- Shows the light of a small lamp on a circuit board at the face of a hand controller.
- Datum: the board's top, directly under the opening.
- Face: underside at 17.0 mm, outside at 18.5 mm, with an opening of 5.2 x 2.4 mm.
- Under the face hangs a pocket of 7.2 x 2.5 mm, from 9 to 17 mm high. Ribs in it leave 2.0 mm across the thin way.
- Over the lamp keep a space 4 mm wide and 1.2 mm high free. Nothing may press on the board.
- It goes in from inside, before the board, and must stay put when the shell is turned over.
- Load: a fingertip pushing from outside.
- 100,000 a year.

The lamp lies more than 17 mm below the surface, so a thin window would show only a faint glow. I make the part a light pipe that runs from the lamp to the face, in clear polycarbonate.

It is a flat piece, 2.2 mm thick. The ribs leave 2.0 mm, so the pipe presses in and holds without glue. The body is 7 mm wide and narrows to 5 mm at 17.0 mm; these shoulders stop it under the face. The tip ends 0.3 mm below the outside, where fingers rub it less.

At the bottom two legs stand astride the lamp, with a notch 4.2 mm wide whose roof is 1.3 mm above the board. The legs end 0.3 mm short of the board.

One thickness throughout lets it lie flat in a simple injection mould.

The model, in CadQuery:

```python
"""Indicator window."""

import cadquery as cq

PAD_FACE = 26
PAD_FACE_T = 1.5
INDICATOR = (5, 2.2)
PIPE_W = 7
PIPE_LIFT = 0.3
PAD_BOARD_Z, PAD_BOARD_T = 6.3, 1.2
PAD_BOARD_TOP = PAD_BOARD_Z + PAD_BOARD_T


def mirrored(half):
    """A whole outline from its right half."""
    return [*half, *[(-x, y) for x, y in reversed(half) if x]]


FACE_UNDER = PAD_FACE - PAD_FACE_T


def make_indicator_window():
    """A light pipe, pressed into the front shell up to its shoulders, that hangs astride the LED; only its top shows.

    Drawn lying down: y is the height over the board's top, and the thickness runs along z from one flat side at z = 0.
    """
    (wide, thick), shoulder, top = INDICATOR, FACE_UNDER - PAD_BOARD_TOP, PAD_FACE - PAD_BOARD_TOP - 0.3
    half = [
        (2.1, 1.3),
        (2.1, PIPE_LIFT),
        (PIPE_W / 2, PIPE_LIFT),
        (PIPE_W / 2, shoulder),
        (wide / 2, shoulder),
        (wide / 2, top - 0.3),
        (wide / 2 - 0.3, top),
    ]
    return cq.Workplane("XY").polyline(mirrored(half)).close().extrude(thick)


result = make_indicator_window()
```
